- Cover that keeps the sea out of a steering fin's outer bearing, where the shaft leaves the hull. 300 m, salt water; the shaft swings 25° each way.
- Datum: top face of the bearing housing, z outward.
- Housing: Ø40. Bore Ø15.99, opening to Ø18.4 for the top 2 mm, where an O-ring of 1.5 mm cord lies.
- Two M3 screws pass 15.5 mm to either side of the shaft.
- Bearing: top at z = −4, must not lift out.
- Shaft: Ø8, with a collar of Ø10 up to z = −3.
- The fin sweeps over the cover from z = 4.5.
- Four per vehicle, so 80 a year.

Two paths need closing: round the shaft and round the cover's own spigot. The spigot is 15.95 mm, so the housing's O-ring is squeezed to 1.22 mm, or 18%. For the shaft there is a groove of 10.4 mm inside the cover. There a 1.5 mm cord has 1.2 mm, a squeeze of 20%, which suits a slow swing.

The spigot reaches down to 0.2 mm above the bearing, so it keeps the bearing in without clamping it. A recess of 13 mm clears the turning collar by 0.5 mm in height. Behind it a short cone leads the shaft into the 8.2 mm hole.

The flange is 3.5 mm thick, which leaves 1 mm under the fin, and the screws are countersunk so nothing rises into that gap. The part is turned from 6061-T6, hard anodised for the seal faces and painted outside.

The part in FreeCAD (millimetres):

```python
"""Fin gland. The cartridge's top plate: its two O-rings keep the sea from the outer bearing, whose oil fill is left undrawn.
The cartridge is the bearing housing. z is the distance from the hull's axis, so the housing's top face, the brief's datum, lies at z = 80.5."""

import FreeCAD as App
import Part
from FreeCAD import Vector

FIN_SHAFT_D = 8
CARTRIDGE_FLANGE = 40
CARTRIDGE_TOP = 80.5
CARTRIDGE_SCREW_R = 15.5
FIN_BEARING = (8, 16, 5)
GLAND_TOP, GLAND_FOOT, GLAND_GROOVE, GLAND_RECESS = 84, 76.7, (80, 2, 10.4), (78, 13)


def section(outside, inside=None):
    """Half the section of a turned piece."""
    inside = inside or [(outside[0][0], 0), (outside[-1][0], 0)]
    rows = [*outside, *inside[::-1], outside[0]]
    return Part.Face(Part.makePolygon([Vector(d / 2, 0, z) for z, d in rows]))


def band(z, width, bore, outer):
    """The section of a plain ring or groove."""
    return section([(z, outer), (z + width, outer)], [(z, bore), (z + width, bore)])


def turned(profile):
    """The solid that a section makes about the z axis."""
    return profile.revolve(Vector(0, 0, 0), Vector(0, 0, 1), 360)


CLEARANCE = {3: 3.4, 4: 4.5, 5: 5.5}


def countersunk(d, depth):
    """A hole for an ISO 10642 screw whose head ends at z = 0."""
    head, bore = 2.24 * d, CLEARANCE[d]
    return turned(section([(-depth, bore), ((bore - head) / 2, bore), (0, head)]))


def cut(piece, tool, places):
    """Takes the tool out of the piece, at each place."""
    for place in places:
        piece = piece.cut(tool.translated(place))
    return piece


FIN_SEAT = FIN_BEARING[1] - 0.01  # 16 M7
CARTRIDGE_HOLES = [(0, side * CARTRIDGE_SCREW_R) for side in (-1, 1)]
GLAND_OUTSIDE = [(GLAND_FOOT, FIN_SEAT - 0.8), (GLAND_FOOT + 0.4, FIN_SEAT - 0.04), (CARTRIDGE_TOP, FIN_SEAT - 0.04), (CARTRIDGE_TOP, CARTRIDGE_FLANGE), (GLAND_TOP - 0.5, CARTRIDGE_FLANGE), (GLAND_TOP, CARTRIDGE_FLANGE - 1)]
GLAND_INSIDE = [(GLAND_FOOT, GLAND_RECESS[1]), GLAND_RECESS, (GLAND_RECESS[0], FIN_SHAFT_D + 0.8), (GLAND_RECESS[0] + 0.6, FIN_SHAFT_D + 0.2), (GLAND_TOP, FIN_SHAFT_D + 0.2)]

piece = turned(section(GLAND_OUTSIDE, GLAND_INSIDE))
piece = piece.cut(turned(band(*GLAND_GROOVE[:2], FIN_SHAFT_D, GLAND_GROOVE[2])))
piece = cut(piece, countersunk(3, GLAND_TOP - CARTRIDGE_TOP), [Vector(x, y, GLAND_TOP) for x, y in CARTRIDGE_HOLES])

result = piece.removeSplitter()
Part.show(result)
```
